Design the rigid part of a glowing toy wheel, lit from inside by lamps that don't turn. Distances z run along the axle from the toy's middle, in mm.

- Shaft: 8 across with two flats 6.4 apart, z 34 to 42.2. It gives 37 mN m; its end takes a 2 × 8 screw.
- A fixed gearbox fills the inside: radius 28.7 up to z 30.1, a weight on it of radius 28.4 up to z 36.1, and a motor with its wiring up to z 40.3, within radius 25. Hair must find no easy way in.
- A fixed collar round the shaft, inner radius 5.9, ends at z 36.
- Soft tyre: z 24 to 45, free bore 60.2, with an inner groove 2.5 wide at z 34.5. It must not creep off either way.
- Hub cap: 50 across, seated at z 43.5, held by three hooks 6 wide that reach in to z 40.3 and spread to radius 25.6.
- The toy weighs 2.2 N and may fall 0.8 m on one wheel.
- Needed: 200,000 a year.

The wheel must pass light, spread it and survive falls. Frosted polycarbonate suits all three, and moulding makes the drum in one piece.

- The barrel's 30.7 mm radius stretches the tyre by about 2%. A ridge, 2.4 mm wide and 0.7 mm high, fills the tyre's groove. The mould parts round this ridge, so the barrel drafts away from it both ways.
- Inside, the barrel runs about 0.75 mm from the gearbox's rim. The hub, 10.6 mm across at its end, enters the collar with 0.6 mm round it. Both gaps are narrow against hair.
- The web is 1.3 mm thick and starts at z 42.2, which leaves 1.9 mm over the motor's wiring.
- Flats in the hub carry the torque, so the screw only keeps the wheel on.
- Six ribs, 5.5 mm high at the hub and sloping to 1 mm at their outer end, run from the hub toward the rim under the cap and stiffen the web against a side blow.
- Three windows in the web take the cap's hooks.

The part in build123d (millimetres):

```python
"""Wheel drum."""

import math
from build123d import *

rib_draft = 0.6
lead_in = 0.3
screw_clear = 2.3
shaft_d = 8
shaft_flats = 6.4
flats_z = 34
drum_z, barrel_r, drum_wall, web_z = 23.2, 30.7, 1.3, 42.2
sidewall = [(30.55, 45), (29.6, 47.4), (27, 48.4)]
tyre_z = (24, 45)
ridge_z, ridge_wide, ridge_high = sum(tyre_z) / 2, 2.4, 0.7  # the drum's ridge holds the tyre both ways
cap_r = 25
hooks = 3
hook_wide = 6
web_ribs, web_rib_high, web_rib_end = 6, 5.5, 22.5
web_top = web_z + drum_wall
seat_r = cap_r + 0.4
catch_r = cap_r + 0.1


def tan(degrees):
    return math.tan(math.radians(degrees))


def post(at, d, root, tip, lean=rib_draft):
    """A round post or core pin along z, d across at its tip, which widens toward its root."""
    high = abs(tip - root)
    return Solid.make_cone(d / 2 + high * tan(lean), d / 2, high, Plane((*at, root), z_dir=(0, 0, tip - root)))


def prism(outline, root, tip, lean=rib_draft):
    """A convex outline drawn along z from its root, where it has its size, narrowing toward its tip."""
    face = outline.face().translate((0, 0, root))
    face = face if face.normal_at().Z * (tip - root) > 0 else -face
    return Solid.extrude_taper(face, (0, 0, tip - root), lean)


def oblong(at, size, corner=0.0):
    with BuildSketch() as sketch, Locations(at):
        if corner >= min(size) / 2:
            SlotOverall(*size)
        elif corner:
            RectangleRounded(*size, corner)
        else:
            Rectangle(*size)
    return sketch.sketch


def barrel(z):
    """The radius of the drum under the tyre, which has draft both ways from its ridge."""
    return barrel_r - abs(z - ridge_z) * tan(0.7)


def ridge_line(less=0.0, play=0.0):
    """The drum's ridge in section, from the body's side outward, at that much less radius."""
    half = ridge_wide / 2 + play
    rise = [(barrel(ridge_z - half) - less, -half), (barrel_r + ridge_high - 0.2 - less, -half), (barrel_r + ridge_high - less, 0.3 - half)]
    return [(r, ridge_z + dz) for r, dz in rise] + [(r, ridge_z - dz) for r, dz in reversed(rise)]


def web_rib():
    """One of the ribs under the hub cap that carry a side load from the rim to the hub"""
    start = shaft_d / 2 + 0.5
    with BuildPart() as part:
        add(prism(oblong(((start + web_rib_end) / 2, 0), (web_rib_end - start, 1.15)), web_top, web_top + web_rib_high))
        split(bisect_by=Plane((start + 2, 0, web_top + web_rib_high), z_dir=(web_rib_high - 1, 0, web_rib_end - start - 2)), keep=Keep.BOTTOM)
    return part.part


def hook_sectors(wide):
    with BuildSketch() as sketch, PolarLocations(cap_r, hooks):
        Rectangle(8, wide)
    return sketch.sketch


top = sidewall[-1][1]
with BuildPart() as part:
    with BuildSketch(Plane.XZ):
        with BuildLine():
            ThreePointArc(*sidewall)
            Polyline(sidewall[-1], (seat_r + 0.25, top), (seat_r + 0.06, top - 0.3), (seat_r, web_top), (0, web_top), (0, web_z), (seat_r + 1.1, web_z),
                     (seat_r + 1.17, top - drum_wall), (barrel_r - 2.4, top - drum_wall - 0.3), (barrel_r - 1.4, tyre_z[1]), (barrel_r - 1.18, drum_z),
                     (barrel_r - 0.25, drum_z), (barrel(drum_z + 0.5), drum_z + 0.5), *ridge_line(), sidewall[0])
        make_face()
    revolve(axis=Axis.Z)
    add(post((0, 0), shaft_d + 2.6, web_z, flats_z + 0.2))  # hub
    with BuildSketch(Plane.XY.offset(flats_z)) as flats:
        Circle(shaft_d / 2 + 0.03)
        Rectangle(10, shaft_flats + 0.2, mode=Mode.INTERSECT)
    extrude(flats.sketch, web_z - flats_z, taper=0.5, mode=Mode.SUBTRACT)
    chamfer(part.faces().filter_by(Axis.Z).sort_by_distance((0, 0, flats_z))[0].inner_wires()[0].edges(), lead_in)
    add(post((0, 0), shaft_d + 2.2, web_top, web_top + web_rib_high))  # the ring that joins the ribs
    add(post((0, 0), shaft_d, web_top + web_rib_high, web_top), mode=Mode.SUBTRACT)
    with PolarLocations(0, web_ribs, start_angle=180 / web_ribs):
        add(web_rib())
    with BuildSketch(Plane.XY.offset(web_z)):  # the screw's hole and the windows for the cap's hooks
        Circle(catch_r)
        Circle(catch_r - 2.2, mode=Mode.SUBTRACT)
        add(hook_sectors(hook_wide + 0.6), mode=Mode.INTERSECT)
        Circle(screw_clear / 2)
    extrude(amount=drum_wall, mode=Mode.SUBTRACT)

result = part.part
```
